When a server drive is plugged in, the push tips its plug and tries to pull the front of the plastic body down off the circuit board; two metal tabs per drive, one million a year, resist this with 20 N each. Taking z up from the underside of the body's ear, the tab passes through a 2.04 × 0.44 mm slot in the ear, which is 2.5 thick and 4.2 long, then through a plated slot 2.5 × 0.8 in the 1.6 thick board lying on the ear, where it is soldered. It is fitted from below before soldering and must stay put while the plug is handled, and the case floor lies 1.8 below the ear.

A flat T does the job without a bend, so the tab is stamped from 0.4 brass strip, C260, and tinned for soldering.

The head is 3.0 wide and lies under the ear, overlapping the slot by 0.48 at each end. It is 0.8 deep, which leaves 1.0 to the case floor. The leg is 2.0 wide, so 20 N on 0.8 mm² is only 25 MPa.

The leg ends 0.5 above the board, giving the solder metal to climb. Its tip corners are cut by 0.3 to find the two slots.

Two barbs, 2.14 across, grip the ear by 0.1 in total and hold the tab until it is soldered. They slope toward the tip, so it goes in easily from below and resists dropping out.

The model, in CadQuery:

```python
"""End tab."""

import cadquery as cq

PLUG_Z = 3.5
LEAD_IN = 0.3
TAB_T = 0.4
TAB_W = 2.0
TAB_HEAD_W = 3.0
TAB_HEAD_H = 0.8
TAB_PROUD = 0.5
SEAT_PLAY = 0.04
BARB_L = 0.6
GRIP = 0.1
BOARD_Z = 6.0
BOARD_T = 1.6
SOLDER_Z = BOARD_Z - PLUG_Z


def barbs(start, width):
    """Widths along a shank with two barbs, from start toward the end that enters first."""
    crest = width + SEAT_PLAY + GRIP
    return [(start + k * BARB_L, w) for k, w in ((0, width), (0, crest), (1, width), (1, crest), (2, width))]


def tab_outline():
    """Half an end tab: its head lies under the ear, its barbs in it, and its leg is soldered through the board."""
    tip = SOLDER_Z + BOARD_T + TAB_PROUD
    steps = [(-TAB_HEAD_H, TAB_HEAD_W), (0, TAB_HEAD_W), (0, TAB_W), *barbs(BARB_L, TAB_W), (tip - LEAD_IN, TAB_W), (tip, TAB_W - 2 * LEAD_IN)]
    return [(width / 2, z) for z, width in steps]


half = tab_outline()
result = (
    cq.Workplane("XZ")
    .polyline(half + [(-x, z) for x, z in reversed(half)])
    .close()
    .extrude(TAB_T / 2, both=True)
)
```
